Motor-drive transistors under a drone's circuit board give off 22 W in flight, and this part takes that heat into an air channel below. Heights count from the craft's floor. The board's underside is at 12.5 mm; the transistors fill 40 x 68 mm in its middle and stand 1 mm high, and a soft pad 1 mm thick on them wants a 20% squeeze. The board has to be held up against four posts at x ±18, y ±46.8, which take 2.2 mm screws with 4.2 mm heads from below. Between the posts, at x ±7, y ±46.8, hang the heads of the battery's terminal screws, 5.7 mm across and down to 10.35 mm; they are live, one pole at each end. The channel is 31 mm wide and 7.7 mm high; its roof ends at 9.0 mm and has an opening of 30.6 x 63 mm. Ribs 1.2 mm wide reach in to x ±20.5 at y 0 and ±27. 30,000 a year are required.

Plate, fins and clamping ears can come from one die-casting, so I choose aluminium A380 and give plate and fins 2° of draft.

The plate is 1.6 mm thick with its top at 10.7 mm. That leaves 0.8 mm for the pad, the squeeze asked for. Eight fins pass through the opening and stop 1 mm above the floor. They are 62 mm long, 8.1 mm high and 1.7 mm thick at the root, at 3.9 mm pitch. With the plate between them they offer about 97 cm². At 22 W I estimate a rise of 48 K, which takes 47 W/m²K from the moving air and has to be tested.

Four ears, 7 mm across, rise to the board and clamp it to its posts, so the same screws hold both parts. Bores of 4.6 mm sink their heads. Six notches in the plate's edges clear the ribs. Beyond y ±34 only four arms, 6.6 mm wide, run on to the ears: a full plate would touch the terminal screws and short the battery. As drawn, the metal stays 4.6 mm away from their heads.

The part in CadQuery (millimetres):

```python
"""Heat sink. It lies on the transistors through the thermal pad, and its four ears clamp the board"""

import cadquery as cq

INSIDE_R = 0.5
PAIRS, PITCH_Y = 6, 23.4
END_Y = PITCH_Y * (PAIRS - 1) / 2
PAIR_Y = [k * PITCH_Y - END_Y for k in range(PAIRS)]
GAP_Y = [y + PITCH_Y / 2 for y in PAIR_Y[:-1]]
TERMINAL_Y = GAP_Y[-1]
BOARD_Z = 12.5
TAPPING_LOOSE = 2.8
MOUNT_X = 18
MOUNT_Y = TERMINAL_Y
LOCATOR_Y = (-27, 0, 27)
CHANNEL_H = 7.7
CHANNEL_WALL = 1.3
SINK_X, SINK_Y, SINK_Z, SINK_T, SINK_DRAFT = 21.6, 34, CHANNEL_H + CHANNEL_WALL + 0.1, 1.6, 2
FIN_COUNT, FIN_PITCH, FIN_T, FIN_LENGTH, FIN_TIP = 8, 3.9, 1.7, 62, 1
EAR_R, EAR_SEAT, EAR_BORE = 3.5, 11, 4.6
THERMAL_PAD_X = 20
CORNERS = {"front right": (1, 1), "front left": (-1, 1), "rear left": (-1, -1), "rear right": (1, -1)}


def four(x, y):
    return [(sx * x, sy * y) for sx, sy in CORNERS.values()]


MOUNTS = four(MOUNT_X, MOUNT_Y)


def cones(points, bottom_r, top_r, height):
    """Upright cones that stand on the underside of the plate."""
    cone = cq.Solid.makeCone(bottom_r, top_r, height)
    return (
        cq.Workplane("XY", origin=(0, 0, SINK_Z))
        .pushPoints(points)
        .eachpoint(lambda loc: cone.moved(loc), useLocalCoordinates=True)
    )


arm = MOUNT_X - EAR_R + 0.5
outline = (
    cq.Sketch()
    .polygon([
        (SINK_X, -MOUNT_Y), (SINK_X, MOUNT_Y),
        (arm, MOUNT_Y), (arm, SINK_Y), (-arm, SINK_Y), (-arm, MOUNT_Y),
        (-SINK_X, MOUNT_Y), (-SINK_X, -MOUNT_Y),
        (-arm, -MOUNT_Y), (-arm, -SINK_Y), (arm, -SINK_Y), (arm, -MOUNT_Y),
        (SINK_X, -MOUNT_Y),
    ])
    .vertices(cq.selectors.BoxSelector((-arm - 1, -SINK_Y - 1, -1), (arm + 1, SINK_Y + 1, 1)))
    .fillet(3)
    .reset()
)
sink = (
    cq.Workplane("XY", origin=(0, 0, SINK_Z))
    .placeSketch(outline)
    .extrude(SINK_T, taper=SINK_DRAFT)
)

# notches for the cover's ribs
notches = [(way * SINK_X, y) for way in (1, -1) for y in LOCATOR_Y]
sink = sink.cut(cones(notches, SINK_X - THERMAL_PAD_X - 0.1, SINK_X - THERMAL_PAD_X, SINK_T))

fins = (
    cq.Workplane(cq.Plane((0, 0, SINK_Z), (1, 0, 0), (0, 0, -1)))
    .rarray(FIN_PITCH, 1, FIN_COUNT, 1)
    .slot2D(FIN_LENGTH, FIN_T, 90)
    .extrude(SINK_Z - FIN_TIP, taper=SINK_DRAFT)
)
sink = (
    sink.union(fins)
    .edges(cq.selectors.BoxSelector((-arm, -FIN_LENGTH / 2, SINK_Z - 0.1), (arm, FIN_LENGTH / 2, SINK_Z + 0.1)))
    .fillet(INSIDE_R)
)

sink = (
    sink.union(cones(MOUNTS, EAR_R, EAR_R - 0.2, BOARD_Z - SINK_Z))
    .cut(cones(MOUNTS, EAR_BORE / 2 + 0.1, EAR_BORE / 2 - 0.1, EAR_SEAT - SINK_Z))
    .cut(cones(MOUNTS, TAPPING_LOOSE / 2 + 0.2, TAPPING_LOOSE / 2 - 0.1, BOARD_Z - SINK_Z))
)

result = sink
```
